The last gear of a side-brush drive also has to be the spindle on which the user pushes the brush. Heights are in mm above the floor, on the spindle's upright axis. An acetal pinion of 12 teeth, module 0.5, drives it from 13 mm away at z 16.8 to 19.8, and the pinion's own wheel, 9.4 in radius, passes over it from z 19.8 to 22.3. The acetal housing offers a 12.25 bore up to z 16.3 and a 3.15 hole in its lid from z 25.6 to 27.1. The brush has a square socket 9.1 across at z 4.5 to 7.5, and four sprung barbs at z 9.1 to 10.7 that reach to 4.15 from the axis; it must pull off by hand. Speed is 160 rpm and the torque 0.03 N m, or 0.1 in a jam. Two go into each robot, 200,000 a year.

The 13 mm centre distance and the 12-tooth pinion call for 40 teeth. In a jam they carry 0.1 / 0.01 = 10 N. Nylon runs well against the acetal pinion and housing, and one moulding joins gear, journal and spindle without a fit that could slip.

A 12 mm journal turns in the housing's bore. Above the gear the stem is only 4.2 mm thick, because the pinion's wheel passes 3.6 mm from the axis. It ends in a 3 mm pin in the lid, so the spindle is held at both ends.

The shank is 9 mm square for the torque. Above it a neck 8 mm across takes the barbs, which hold 0.35 mm behind the square. Ramps of 45 degrees at both ends of the square let the brush snap on and pull off. A 5.6 mm bore from below thins the thick journal, so that it sinks less as it cools.

CAD program (CadQuery, mm):

```python
"""Brush gear. The side drive's last wheel, with its hollow journal and the square shank that the brush snaps on."""

import math
import cadquery as cq

DRAFT = 0.6
SHIFT = 0.3
BACKLASH = 0.1
SHANK = 9
SIDE_STAGES = [(0.5, 12, 36), (0.5, 12, 36), (0.5, 12, 40)]  # 30:1
SIDE_LID_Z = 25.6


def polar(r, angle):
    return r * math.cos(math.radians(angle)), r * math.sin(math.radians(angle))


def teeth(plane, module, count, shift):
    """Involute spur teeth of 20 degrees, one of them on +x."""
    pitch, pressure = module * count / 2, math.radians(20)
    base, tip, root = pitch * math.cos(pressure), pitch + module * (1 + shift), pitch - module * (1.25 - shift)
    roll = lambda r: math.tan(math.acos(min(base / r, 1))) - math.acos(min(base / r, 1))
    half = lambda r: math.degrees((module * (math.pi / 2 + 2 * shift * math.tan(pressure)) - BACKLASH / 2) / (2 * pitch) + roll(pitch) - roll(r))
    low = max(base, root)
    flank = [root, low + 0.4 * (tip - low), tip]
    for k in range(count):
        turn = 360 * k / count
        rise, fall = ([polar(r, turn + side * half(r)) for r in flank] for side in (-1, 1))
        plane = plane.lineTo(*rise[0]) if k else plane.moveTo(*rise[0])
        plane = plane.threePointArc(rise[1], rise[2]).lineTo(*fall[2]).threePointArc(fall[1], fall[0])
    return plane.close()


def square(size, r, z0, z1):
    """A square bar with rounded corners, from z0 up to z1."""
    return cq.Workplane("XY").workplane(offset=z0).rect(size, size).extrude(z1 - z0).edges("|Z").fillet(r)


wheel = teeth(cq.Workplane("XY").workplane(offset=16.5), SIDE_STAGES[2][0], SIDE_STAGES[2][2], -SHIFT).extrude(3)
hub = cq.Workplane("XY").workplane(offset=11.4).circle(6).extrude(5.1)
journal = (
    cq.Workplane("XZ")
    .polyline([
        (0, 19.5),
        (2.1, 19.5),
        (2, SIDE_LID_Z - 0.2),
        (1.5, SIDE_LID_Z - 0.2),
        (1.5, SIDE_LID_Z + 1.3),
        (0, SIDE_LID_Z + 1.3),
    ])
    .close()
    .revolve(360, (0, 0), (0, 1))
)

collar = square(SHANK, 1.5, 10.8, 11.4)
neck = square(SHANK - 1, 1, 9.2, 10.8)
# ramps at both ends let the brush on and off
shank = square(SHANK, 1.5, 4.7, 9.2).faces("<Z or >Z").edges().chamfer(0.5)

bore = cq.Workplane("XY").workplane(offset=4.7).circle(5.6 / 2).extrude(12.8, taper=DRAFT)

result = wheel.union(hub).union(journal).union(collar).union(neck).union(shank).cut(bore)
```
